We need the rod that holds a baffle in the mouth of a water cannon's nozzle. It stands in the middle of a 48 mm bore with 20 L/s rushing past.

Datum: z = 0 at the rear face of the support, water flowing toward +z.
- Support: 14 mm thick, threaded M10 right through, hub radius 10.
- Baffle: rear face nominally at z = 118, with an M10 thread 18 deep. Its position sets the flow, so it must be adjustable by a few millimetres and then locked by an M10 nut 8.4 high behind it.
- Pull on the baffle: 2.9 kN at most, at the 1.6 MPa limit.

It is wet in use, and damp for years between. Quantity 300 a year.

A turned part in 304, passivated, because it stays damp and carries threads that must still undo later. The support and the nut are stainless too, and the baffle is aluminium, so dry threads could seize: both ends get thread locker, which also lubricates them. At the front it keeps the nut and the baffle from working loose in the rushing water, and is put on afresh whenever the baffle is reset.

The rear M10 end is 14 mm long and fills the support's thread. Ahead of it the rod steps up to 14 mm diameter, and this shoulder draws tight on the support's front face. The rod therefore stands square. Tension alone can settle away in so short a joint, so the thread locker, of medium strength, secures it.

A hexagon socket in the rear end turns the rod, 5 mm across flats and 6 deep, as in an M10 set screw. Without it, the rod could only be turned through the locked baffle, which may come loose first when the rod is to be undone. The key comes from behind the support, so seen from there the rod tightens anticlockwise.

The thick part runs to z = 102. It makes the long free length stiff and still leaves π × (24² − 7²) = 1,660 mm² for the water.

The front M10 end runs from there to z = 134. With the baffle at 118 that gives 16 mm of engagement, and lets it go 2 mm back, until its thread ends, or a few millimetres forward.

Reliefs of 8 mm diameter end both threads cleanly. They are the weakest sections. The pull alone gives 2,900 / 50 = 58 MPa. Tightening to 10 N m puts about 10 / (0.2 × 0.01) = 5,000 N in the rear one, which keeps the shoulder shut against the pull. Even with the whole pull on top that is 7,900 / 50 = 158 MPa, or about 180 with the twist of tightening, below the 205 at which 304 yields. The 30 N m of a common stainless M10 screw would be too much: 15,000 / 50 = 300 MPa.

The socket leaves 58 - 22 = 36 mm² of the rear thread, but ends 5.5 mm short of the relief, where at most half the tension is left: 7,900 / 2 / 36 = 110 MPa. While the key turns, 2,500 / 36 = 69 MPa of tension and 93 of shear from the 10 N m make about 175. Some 12 N m would make the socket's wall yield, so hot air softens the thread locker before the rod is undone.

The part in FreeCAD (millimetres):

```python
"""Baffle stem."""

import math

import FreeCAD as App
import Part
from FreeCAD import Vector

SPIDER_THICK = 14
STEM_LONG = 134
STEM_R = 7
STEM_NECK = 102
STEM = [
    (0, 0), (5 - 1, 0), (5, 1), (5, SPIDER_THICK), (STEM_R, SPIDER_THICK),
    (STEM_R, STEM_NECK - 1), (STEM_R - 1, STEM_NECK), (5, STEM_NECK),
    (5, STEM_LONG - 1), (5 - 1, STEM_LONG), (0, STEM_LONG),
]
STEM_RELIEFS = [(4, SPIDER_THICK - 2.5, SPIDER_THICK), (4, STEM_NECK, STEM_NECK + 3)]
STEM_SOCKET = (5, 6)  # across flats, depth: a key from behind turns the stem


def turned(corners):
    points = [Vector(r, 0, z) for r, z in corners]
    face = Part.Face(Part.makePolygon(points + points[:1]))
    return face.revolve(Vector(0, 0, 0), Vector(0, 0, 1), 360)


def groove(r, start, end, to):
    return turned([(r, start), (to, start), (to, end), (r, end)])


def hexagon(across, start, end):
    r = across / 2 / math.cos(math.pi / 6)
    points = [
        Vector(r * math.cos(i * math.pi / 3), r * math.sin(i * math.pi / 3), start)
        for i in range(6)
    ]
    face = Part.Face(Part.makePolygon(points + points[:1]))
    return face.extrude(Vector(0, 0, end - start))


part = turned(STEM)
for size in STEM_RELIEFS:
    part = part.cut(groove(*size, 6))
part = part.cut(hexagon(STEM_SOCKET[0], 0, STEM_SOCKET[1]))

result = part.removeSplitter()
Part.show(result)
```
